- Hangs a machine's control pendant under a hollow arm and lets it turn by 105 degrees. The pendant must stay where it is left.
- Heights start at the pendant's top plate, 10 mm mild steel with a 28 mm cable hole.
- The arm's lower wall lies at 33 to 37 and has a 40.1 mm bore. An acetal washer, 50 mm outside and 2 mm thick, lies on either side of it.
- A lock nut M40 x 1.5, 14 mm high, clamps them from inside the arm, at 39 to 53. Its three radial screws keep it from turning on the thread.
- A pressed-in pin, 8 x 24 mm, limits the turn. It runs in a curved slot in the arm's wall, on a 29.5 mm radius, and ends at 37.
- The cables, a bundle of about 13 mm, pass through the middle.
- The pendant weighs about 19 kg, centred some 180 mm to one side.
- Coolant may splash it. 400 a year.

The post joins a welded pendant to a clamped swivel, so I make it of mild steel, which welds well to the top plate, and turn it in one piece.

Its foot is a collar 74 mm across and 31 mm high. The stop pin has to stand outside the 50 mm washer, which it clears by 0.5 mm. The collar leaves 3.5 mm of metal beyond the pin's hole, and covers the arm's slot from below. That hole is reamed 19 mm deep for 18 mm of pin.

Above the collar, a 40 mm stem turns in the arm's bore. It ends at 57 mm, 4 mm above the nut. A groove, 37.7 mm across, lets the thread run out.

The 28 mm bore continues the plate's hole and takes the cables. The groove is then the weakest place. The pendant bends it with 19 x 9.81 x 0.18 = 34 N m; on 3,660 mm3 that is 9 MPa, even if the groove took it all.

The model, in FreeCAD:

```python
"""Swivel post. z is the height in the machine: the upper face of the pendant's top plate lies at z = 1839."""

import FreeCAD as App
import Part
from FreeCAD import Vector

PRESSED = 0.02
ARM_TUBE = 90
ARM_Z = 1917
SWIVEL_D = 74
SWIVEL_STOP_R = 29.5
SWIVEL_STOP_D = 8
SWIVEL_STOP_IN = 18
PENDANT_Z = (1346, 1839)
UP = Vector(0, 0, 1)


def revolved(profile):
    """A profile of (diameter, z) revolved about z; a point's third number chamfers that corner."""
    spots, section = [Vector(d / 2, 0, z) for d, z, *_ in profile], []
    for before, spot, after, (_, _, *chamfer) in zip(spots[-1:] + spots, spots, spots[1:] + spots, profile):
        if chamfer:
            section += [spot + (other - spot).normalize() * chamfer[0] for other in (before, after)]
        else:
            section.append(spot)
    return Part.Face(Part.makePolygon(section + section[:1])).revolve(Vector(0, 0, 0), UP, 360)


ARM_UNDER = ARM_Z - ARM_TUBE / 2
STEM_D = 40
FRICTION_T = 2

collar = ARM_UNDER - FRICTION_T
post = revolved([
    (28, PENDANT_Z[1]),
    (SWIVEL_D, PENDANT_Z[1]),
    (SWIVEL_D, collar, 1),
    (STEM_D, collar),
    (STEM_D, collar + 7.5),
    (STEM_D - 2.3, collar + 7.5),
    (STEM_D - 2.3, collar + 10.5),
    (STEM_D, collar + 10.5),
    (STEM_D, collar + 26, 1),
    (28, collar + 26, 1),
])
stop_hole = Part.makeCylinder(
    (SWIVEL_STOP_D - PRESSED) / 2,
    SWIVEL_STOP_IN + 1,
    Vector(0, SWIVEL_STOP_R, collar - SWIVEL_STOP_IN - 1),
    UP,
)

result = post.cut(stop_hole)
Part.show(result)
```
